Two robot arm modules meet on round flanges, and two half rings draw them together; this is the half that receives the screws. Seen from the joint's axis and its parting plane, each flange has a 126 mm rim, 2.6 mm thick, whose back slopes at 30° down to a 118 mm neck. Two M5 x 20 screws come square from the other half, 68 mm either side of the axis, with 11 mm left for this half beyond the line where the halves face each other. The connection must not open under a tilting moment of 450 N m. A rubber band of 148 mm bore lies over both halves, in a space 14 mm wide in which one neighbour may turn. Where it does, a PTFE slide ring 0.5 mm thick lies between it and the clamp's side, and needs 0.2 mm of play. We build 12,000 such connections a year.

To keep the flanges shut, the clamp must pull with at least 4 x 450 / 0.12 = 15 kN along the axis. An M5 screw at 6.5 N m gives about 6.5 kN of ring tension, and two 30° flanks turn that into roughly 25 kN, friction counted.

I turn a full ring in 7075, for strong threads and flanks, and slit it. Its section is 12.6 mm wide with a V-groove inside. The groove's root is 0.5 mm clear of the rim in radius and its lips 0.8 mm clear of the neck, so only the flanks touch and all the tension goes into clamping.

Each end stops 1.5 mm short of the middle. The 3 mm gaps between the halves let them close further as the screws tighten. The M5 threads are 11 mm deep, and the screws fill 9.5 mm of them, almost twice their diameter. The outside is 148 mm, a smooth seat for the band.

CAD program (CadQuery, mm):

```python
"""Large tapped clamp."""

from math import radians, tan
import cadquery as cq

PITCH = {2: 0.4, 3: 0.5, 4: 0.7, 5: 0.8, 6: 1, 8: 1.25, 12: 1.75, 16: 1.5}
FLANK = 30
BAND, SLIDE_RING, SEAM_GAP, CLAMP_GAP = 1.5, 0.5, 0.2, 3

# z runs from the housing's output face toward the cap; the port points along x.
r, seam = 75.5, 14
rim_r, neck_r, land = 63, 59, 2.6
clamp_m, clamp_seat, clamp_screw = 5, 9, 20
half = seam / 2


def tap_drill(d, depth):
    """Diameter and depth of the hole under a blind thread."""
    return d - PITCH[d], depth + 2 * PITCH[d]


def clamp_section():
    """A half section (radius, z) to revolve."""
    wide, slope = half - SEAM_GAP - SLIDE_RING, tan(radians(FLANK))
    inner, root = neck_r + 0.8, rim_r + 0.5
    side = [(root, land - 0.5 * slope), (inner, land + (rim_r - inner) * slope), (inner, wide), (r - BAND, wide)]
    return side + [(x, -z) for x, z in reversed(side)]


clamp_screw_x = rim_r + 0.5 + clamp_m * 0.9
thread_long = clamp_screw - clamp_seat
drill_d, drill_long = tap_drill(clamp_m, thread_long)

clamp_half = (
    cq.Workplane("XZ")
    .polyline(clamp_section())
    .close()
    .revolve(180, (0, 0, 0), (0, 1, 0))
    .cut(cq.Workplane("XY", origin=(-r, -1, -half)).box(2 * r, 1 + CLAMP_GAP / 2, seam, centered=False))
)

# clamp screws
result = (
    clamp_half.copyWorkplane(cq.Workplane("XZ", origin=(0, CLAMP_GAP / 2, 0)))
    .pushPoints([(-clamp_screw_x, 0), (clamp_screw_x, 0)])
    .cboreHole(drill_d, clamp_m, thread_long, drill_long)
)
```
